- Presses a toothed belt into its clamp, so that the teeth can't climb out under load.
- The clamp below is 90 mm long and 48 mm wide. Measured from its outer end and its centre line, it has M4 threads at 18, 46 and 74 mm, each 18.5 mm to both sides.
- The belt is 32 mm wide. Its back lies 2 mm above the clamp's upper face.
- Belt pull is 1,420 N at peak, on tooth flanks that lean 20 degrees.
- The plate must not overhang the clamp.
- Number needed: 600 a year, four in each robot.

The leaning flanks turn part of the pull into lift: 1,420 x tan 20° = 517 N at most, or 86 N for each of the six screws. Between the screw rows, 37 mm apart, the plate bends like a short beam. The belt fills the middle 32 mm, so at 5 mm thick and 85 mm long the lift gives 517 x (37 / 4 - 32 / 8) over 354 mm³, about 8 N/mm². Tightening the screws bends the plate far more. At 3 N m, usual for M4, each pulls with some 3,750 N, and the six together give 334 N/mm², past the 235 N/mm² at which mild steel yields. So the screws are to be tightened to 1 N m only, with thread lock: that is about 1,250 N each, still far above the lift, and 111 N/mm², at which mild steel stays flat and presses evenly.

The thickness is there for the countersinks. They go 2.2 mm deep and leave a straight hole below, and the M4 heads lie flush.

The outline is the clamp's width, but starts 1 mm in from its outer end and stops 4 mm short of the other, so nothing overhangs. Laser cutting gives outline and holes in one go; then the plate is countersunk and blackened.

The model, in CadQuery:

```python
"""Clamp plate."""

import cadquery as cq

CLEAR = {3: 3.4, 4: 4.5, 5: 5.5, 6: 6.6, 8: 9, 10: 11, 16: 17.5, 20: 22}
CLAMP_W = 48
CLAMP_PLATE_L = 86
CLAMP_PLATE_T = 5
CLAMP_HOLES = [(x, y) for x in (18, 46, 74) for y in (-18.5, 18.5)]  # the screws also keep the belt from moving sideways


plate = (
    cq.Workplane("XY", origin=(1, 0, 0))
    .box(CLAMP_PLATE_L - 1, CLAMP_W, CLAMP_PLATE_T, centered=(False, True, False))
    .edges("|Z")
    .fillet(2)
    .faces(">Z")
    .workplane(origin=(0, 0, CLAMP_PLATE_T))
    .pushPoints(CLAMP_HOLES)
    .cskHole(CLEAR[4], 2.24 * 4, 90)
)

result = plate
```
